The rotor of a server fan needs its axle. All heights are from the fan's outlet face, which a label closes at z 0.

- Two ball bearings, bore 3 mm and 4 mm wide, at z 3 to 7 and z 21 to 25. Their inner rings must slide on, since a spring sets their preload of 2.9 N.
- A bought E-clip, 0.6 mm thick for a 2.3 mm groove, holds the rotor in. It bears on the lower inner ring at z 3.
- The plastic hub is moulded round the upper end; its boss starts at z 29 and its outer face is at z 36.
- The spring, 3.6 mm inside, stands between z 25 and 29.
- Torque 0.02 N·m at 14,000 rpm, for five years without a stop.
- Quantity: 200,000 a year.

Strength is no issue: even in the 2.3 mm groove, 0.02 N·m would give only 16 × 20 / (π × 2.3³) = 8 MPa. Wear and roundness decide. The inner rings can creep on a sliding fit for years, so I take stainless 420, hardened and then ground.

The diameter is 2.99 mm, 0.01 mm under the bearings' bore, so the spring can push the rings along.

The shaft runs from z 1 to z 34.3. At rest the lower end stands 1 mm off the label. The upper end lies 5.3 mm deep in the hub, with 1.7 mm of plastic over it, and gets a diamond knurl there to hold against torque and pull.

The clip's groove is 2.3 mm in diameter and 0.65 mm wide. Its upper side is at z 3, level with the bearing's face, so the clip takes the preload straight from the ring. It is cut before hardening, while the steel is soft. Both ends have 0.3 mm chamfers; the lower one leads into the bearings.

The part in CadQuery (millimetres):

```python
"""Shaft."""

import cadquery as cq

WELL_H = 3
SHAFT_D = 3
EDGE = 0.3
GROOVE_D = 2.3
GROOVE_W = 0.65
SHAFT_FROM, SHAFT_TO = 1, 34.3
SHAFT_PLAY = 0.01

r, groove = (SHAFT_D - SHAFT_PLAY) / 2, WELL_H - GROOVE_W

result = (
    cq.Workplane("XZ")
    .polyline([
        (0, SHAFT_FROM), (r - EDGE, SHAFT_FROM), (r, SHAFT_FROM + EDGE), (r, groove), (GROOVE_D / 2, groove),
        (GROOVE_D / 2, WELL_H), (r, WELL_H), (r, SHAFT_TO - EDGE), (r - EDGE, SHAFT_TO), (0, SHAFT_TO),
    ])
    .close()
    .revolve(360, (0, 0, 0), (0, 1, 0))
)
```
